This is the floor inside a survey drone's pod; we need 40 a year. Measure x from the centreline and y aft from the aircraft's datum. It plugs into a 50 mm slot in a frame at y −303, passes through 108 mm wide slots in two 6 mm frames at y −91 and −27, and ends in a 90 mm wide notch in a frame at y 108. Two batteries of 63 × 195 mm and 2.2 kg each lie side by side on it, centred at y −202, under 20 mm straps at y −245 and −160, in 3 g manoeuvres. Two landing legs, 48 mm wide, lie on top with M4 screws at x ±22 and ±38, y −69 and −41, into a beam below; they curve down from x ±43.5 at 45 mm inside radius and bring about 625 N each. M3 posts stand at x ±46, y −83 and −7, and at x ±41, y 8 and 52, round a 46 mm lens at y 30.

Everything here is a flat outline with holes, so I cut it from 4 mm plywood on the laser. It is light, bonds well to the frames and spreads the screws' clamping between leg and beam.

The floor is 127 mm wide under the batteries, which matches the pair edge to edge and lets the straps wrap round it. Behind them it steps in to 108 mm for the two frame slots, then tapers to 88 mm at the rear notch. A 70 × 55 mm window between the straps saves weight.

The legs decide the edges. At x 54 the bend has already dropped 45 − √(45² − 10.5²) = 1.2 mm and would bite into the wood. A notch 10.5 mm deep and 48.6 mm long frees each one and still leaves 3.25 mm beside the outer 4.5 mm screw holes. The lens gets a 50 mm hole, 2 mm clear all round.

CAD program (CadQuery, mm):

```python
"""Floor."""

import cadquery as cq

SEAM = 0.3  # gap between a leg's edge and each end of its notch
RIB, DECK, MAIN_FRAME = 3, 4, 6
FORMER_Y = (-303, -91, -27, 108, 222)
PANEL_FACE = FORMER_Y[1] - MAIN_FRAME / 2  # the batteries' rear stop
FLOOR_EDGE = ((63.5, FORMER_Y[0] + RIB / 2), (63.5, PANEL_FACE), (54, PANEL_FACE), (54, 30), (44, 112))  # half width at y
BATTERY_STRAPS = (-245, -160)
POWER_BOARD_Y, POWER_BOARD_HOLES = -45, (92, 76)
CAMERA_Y, CAMERA_LENS, CAMERA_HOLES = 30, 46, (82, 44)
LEG_Y, LEG_TOP, LEG_BEND_X, LEG_HOLE = -55, 48, 43.5, 4.5
LEG_BOLTS = [(x, y) for x in (22, 38) for y in (-14, 14)]
FAR = 400


def patch(x0, x1, y0, y1):
    """A rectangular block as thick as the floor, about its middle plane."""
    return (
        cq.Workplane("XY")
        .center((x0 + x1) / 2, (y0 + y1) / 2)
        .rect(x1 - x0, y1 - y0)
        .extrude(DECK / 2, both=True)
    )


def grid(size, x=0, y=0):
    return [(x + i * size[0] / 2, y + j * size[1] / 2) for i in (1, -1) for j in (-1, 1)]


POWER_POSTS = grid(POWER_BOARD_HOLES, y=POWER_BOARD_Y)
CAMERA_POSTS = grid(CAMERA_HOLES, y=CAMERA_Y)
GEAR_BOLTS = [(s * x, LEG_Y + y) for s in (1, -1) for x, y in LEG_BOLTS]

floor = (
    cq.Workplane("XY")
    .polyline([*FLOOR_EDGE, *[(-x, y) for x, y in FLOOR_EDGE[::-1]]])
    .close()
    .extrude(DECK / 2, both=True)
    .union(patch(-25, 25, FORMER_Y[0] - RIB / 2, FLOOR_EDGE[0][1]))
    .cut(patch(-35, 35, BATTERY_STRAPS[0] + 15, BATTERY_STRAPS[1] - 15).edges("|Z").fillet(8))
)

floor = (
    floor.faces(">Z")
    .workplane(origin=(0, 0, 0))
    .pushPoints([(0, CAMERA_Y)])
    .hole(CAMERA_LENS + 4)
    .pushPoints(POWER_POSTS + CAMERA_POSTS)
    .hole(3.4)
    .pushPoints(GEAR_BOLTS)
    .hole(LEG_HOLE)
)

for side in (1, -1):  # a notch for each leg's bend
    x0, x1 = sorted((side * LEG_BEND_X, side * FAR))
    floor = floor.cut(patch(x0, x1, LEG_Y - LEG_TOP / 2 - SEAM, LEG_Y + LEG_TOP / 2 + SEAM))

result = floor
```
